Datum: the bumper's own centre at floor level; x backward, z up; mm.
- Front half-ring of a 3 kg indoor robot vacuum. Reports touches at 0.3 m/s, ahead and sideways.
- Moves 3.5 back and floats 1.1 sideways round a rim of radius 157.4, top z 73.5, concentric when pushed in. As it rocks, its front sways 2.2 to each side. Its ends slide on ledges: z 23, x 3 to 10 when pushed in, radius 160.9.
- Shell behind: from x 7 at z 73.6 when pushed in, leaning back 11° toward the floor.
- Strip below: six 2.2 screws at (0, ±161) and on radius 160.3, 14° and 49° each side of the front.
- Springs, 5.1 inside: y ±26, z 28, seated at x -157.
- Switch levers, with the bumper out: tips (-136.8, ±57.1, 28), facing 40° outward from ahead.
- Flush window, z 33 to 57, 2 thick; rubber strip, z 24.6 to 30.6, 1.2 deep; both end on a plane through x -19.5 at z 73.6, same lean.
- Sensors, 12 square, z 40 to 52: ahead, 40° each side, 78° right.
- 100,000 yearly.

This is a large visible skin that takes knocks, with many small features behind it, so I mould it in ABS. The outside has a radius of 163.8 mm at the foot and leans in by 1.5 degrees, which lets it draw upward.

The wall is 3.2 mm, because the window's seat takes 2 mm of it and 1.2 mm must remain behind. The openings for the sensors are about 22 x 14 mm, roomier than the sensors, since the bumper moves and they don't. Slides draw them. The front slide also draws the grooves of window and rubber strip, which can't leave the mould upward. The spring pegs and switch pushers stand under the top's lip, so slides inside the ring draw them backward.

The foot stands at z 23.2, just above the ledges. Six bosses take the strip's screws, and a rib near each end rests on its ledge. The springs press onto pegs of 5.18 mm, so they stay on during assembly.

Each switch pusher ends in a face square to its lever. It is 6.8 mm wide, so it still meets the lever when the bumper sways. The ends lean by 11 degrees, parallel to the shell, so the gap looks even.

The part in CadQuery (millimetres):

```python
"""Bumper."""

import math
import cadquery as cq

SIDES = (-1, 1)
DRAFT = 0.7
WALL = 2.5
PLAY = 0.2
SMALL_PILOT = 1.8
SMALL_BOSS = 4.8
TOP = 73.6
RIM_R, RIM_CHAMFER = 157.6, 3
DECK = TOP - WALL
LEAN = 11  # the ends of bumper, window and side wall lean back toward the floor
HULL_R = 157.4
EYE_ANGLES = (102, 140, 180, 220)
EYE_Z = 40
EYE = (12, 12)
BUMPER_R, BUMPER_TRAVEL, BUMPER_FLOAT, BUMPER_WALL = 163.8, 3.5, 1.1, 3.2  # it travels backward, and floats to each side
BUMPER_FOOT = 23.2
BUMPER_END, WINDOW_END = 3.5, -19.5
WINDOW_Z, WINDOW_T = (33, 57), 2
RUBBER_Z = (24.6, 30.6)
RUBBER_SUNK = 1.2
BUMPER_SCREW_R, BUMPER_SCREW_ANGLES, FLANK_SCREW_Y = 160.3, (131, 166, 194, 229), 161
BUMPER_SLIDES = {90: EYE_ANGLES[:1], 180: EYE_ANGLES[1:]}  # the way each sensor aperture is drawn
PUSH_Z, PUSHER_Y, PUSHER = 28, 56, (6.8, 4)
BUMPER_SWITCH, SWITCH_SLANT, LEVER_SET = (-126, 61.3), 40, 2.5  # each switch faces its own front corner, its lever a little pressed
BUMPER_SPRING_Y, BUMPER_SPRING_X, BUMPER_SPRING_L, BUMPER_SPRING_D = 26, -146, 14.5, 6
BUMPER_SPRING = (BUMPER_SPRING_D, 0.45, BUMPER_SPRING_L)
LEVER_AT, LEVER, LEVER_SWING = (-5.4, 5.4), (18, 0.3, 3), 11


def polar(r, angle, origin=(0, 0)):
    return origin[0] + r * math.cos(math.radians(angle)), origin[1] + r * math.sin(math.radians(angle))


def turned(profile):
    """Revolves a profile of (r, z) about the upright axis, around the front of the body."""
    section = cq.Plane(origin=(0, 0, 0), xDir=(*polar(1, 80), 0), normal=(*polar(1, -10), 0))
    return cq.Workplane(section).polyline(profile).close().revolve(200, (0, 0), (0, 1))


def ahead_of(x):
    """All that lies in front of a leaning plane through x at the top of the body."""
    run = math.tan(math.radians(LEAN))
    outline = [(x + TOP * run, 0), (x - 20 * run, TOP + 20), (-250, TOP + 20), (-250, 0)]
    return cq.Workplane("XZ").polyline(outline).close().extrude(250, both=True)


def bumper_r(z):
    """The bumper's outer radius at a height."""
    return BUMPER_R - (z - BUMPER_FOOT) * math.tan(math.radians(1.5))


def band(z, sunk, proud):
    """The section of a band that is let into the bumper."""
    low, high = z
    return [(bumper_r(low) - sunk, low + 0.1), (bumper_r(low) + proud, low), (bumper_r(high) + proud, high), (bumper_r(high) - sunk, high - 0.1)]


BUMPER_SCREWS = [(0, FLANK_SCREW_Y), *[polar(BUMPER_SCREW_R, a) for a in BUMPER_SCREW_ANGLES], (0, -FLANK_SCREW_Y)]


def aperture(way, angle):
    """An opening behind the window, drawn by one slide of the mould."""
    inward = cq.Plane(
        origin=(*polar(BUMPER_R + 2, way), 0),
        xDir=(*polar(1, way - 90), 0),
        normal=(*polar(1, way + 180), 0),
    )
    opening = cq.Sketch().rect(EYE[0] + 10, EYE[1] + 2).vertices().fillet(2)
    return (
        cq.Workplane(inward)
        .center(BUMPER_R * math.sin(math.radians(way - angle)), EYE_Z + EYE[1] / 2)
        .placeSketch(opening)
        .extrude(BUMPER_R + 2 - 105, taper=DRAFT)
    )


def bumper_band(section):
    return turned(section).intersect(ahead_of(WINDOW_END))


def make_pusher():
    """Its face lies square to the switch, and is wide enough for all the bumper's sway."""
    along, out = polar(LEVER[0], LEVER_SWING - LEVER_SET, LEVER_AT)
    lever_end = polar(out + LEVER[1] / 2 + 0.02, 180 - SWITCH_SLANT, polar(along, 270 - SWITCH_SLANT, (BUMPER_SWITCH[0] + BUMPER_TRAVEL, BUMPER_SWITCH[1])))
    face = [polar(s * 10, 90 - SWITCH_SLANT, lever_end) for s in SIDES]
    beyond = (
        cq.Workplane("XY")
        .polyline([*face, (-120, face[1][1]), (-120, face[0][1])])
        .close()
        .extrude(TOP)
    )
    return (
        cq.Workplane("YZ", origin=(-151.8, 0, 0))
        .center(PUSHER_Y, PUSH_Z)
        .rect(*PUSHER)
        .extrude(151.8 - 130, taper=DRAFT)
        .cut(beyond)
    )


def make_bumper():
    shoulder = TOP - RIM_CHAMFER
    outside = [(BUMPER_R, BUMPER_FOOT), (bumper_r(shoulder), shoulder), (bumper_r(shoulder) - RIM_CHAMFER, TOP)]
    spring_seat = BUMPER_SPRING_X - BUMPER_SPRING_L + BUMPER_TRAVEL

    bumper = turned([(BUMPER_R - BUMPER_WALL, BUMPER_FOOT), *outside, (RIM_R, TOP), (RIM_R, DECK), (bumper_r(shoulder) - BUMPER_WALL, shoulder - 1)])
    bumper = bumper.cut(
        cq.Workplane("XY", origin=(BUMPER_FLOAT - PLAY, 0, shoulder - 1))
        .circle(HULL_R + BUMPER_FLOAT + 0.05)
        .extrude(TOP - shoulder + 1)
    )

    # screw bosses and the ribs that rest on the chassis
    down = cq.Plane(origin=(0, 0, DECK), xDir=(1, 0, 0), normal=(0, 0, -1))
    bosses = cq.Workplane(down).pushPoints(BUMPER_SCREWS).circle(SMALL_BOSS / 2).extrude(DECK - BUMPER_FOOT, taper=0.6)
    ribs = (
        cq.Workplane(down)
        .pushPoints([(8, s * (FLANK_SCREW_Y - 0.6)) for s in SIDES])
        .rect(2.8, 4)
        .extrude(DECK - BUMPER_FOOT, taper=0.6)
    )
    bumper = (
        bumper.union(bosses)
        .union(ribs)
        .intersect(turned([(0, BUMPER_FOOT), *outside, (0, TOP)]))
        .intersect(ahead_of(BUMPER_END))
    )

    # pegs that the springs are pressed onto, and switch pushers
    springs, grip = [(s * BUMPER_SPRING_Y, PUSH_Z) for s in SIDES], BUMPER_SPRING[0] - 2 * BUMPER_SPRING[1] + 0.08
    for d, root, draft in (
        (BUMPER_SPRING_D + 1, spring_seat - 2.5, 0),
        (grip, spring_seat, 0),
        (grip, spring_seat + 2.5, 20),
    ):
        bumper = bumper.union(
            cq.Workplane("YZ", origin=(root, 0, 0)).pushPoints(springs).circle(d / 2).extrude(2.5, taper=draft)
        )
    pusher = make_pusher()
    bumper = bumper.union(pusher).union(pusher.mirror("XZ"))

    bumper = bumper.cut(bumper_band(band(WINDOW_Z, WINDOW_T, 0.5)))
    bumper = bumper.cut(bumper_band(band(RUBBER_Z, RUBBER_SUNK, 0.5)))
    for way, angles in BUMPER_SLIDES.items():
        for angle in angles:
            bumper = bumper.cut(aperture(way, angle))
    pilots = (
        cq.Workplane("XY", origin=(0, 0, BUMPER_FOOT))
        .pushPoints(BUMPER_SCREWS)
        .circle(SMALL_PILOT / 2)
        .extrude(7, taper=DRAFT)
    )
    return bumper.cut(pilots)


result = make_bumper()
```
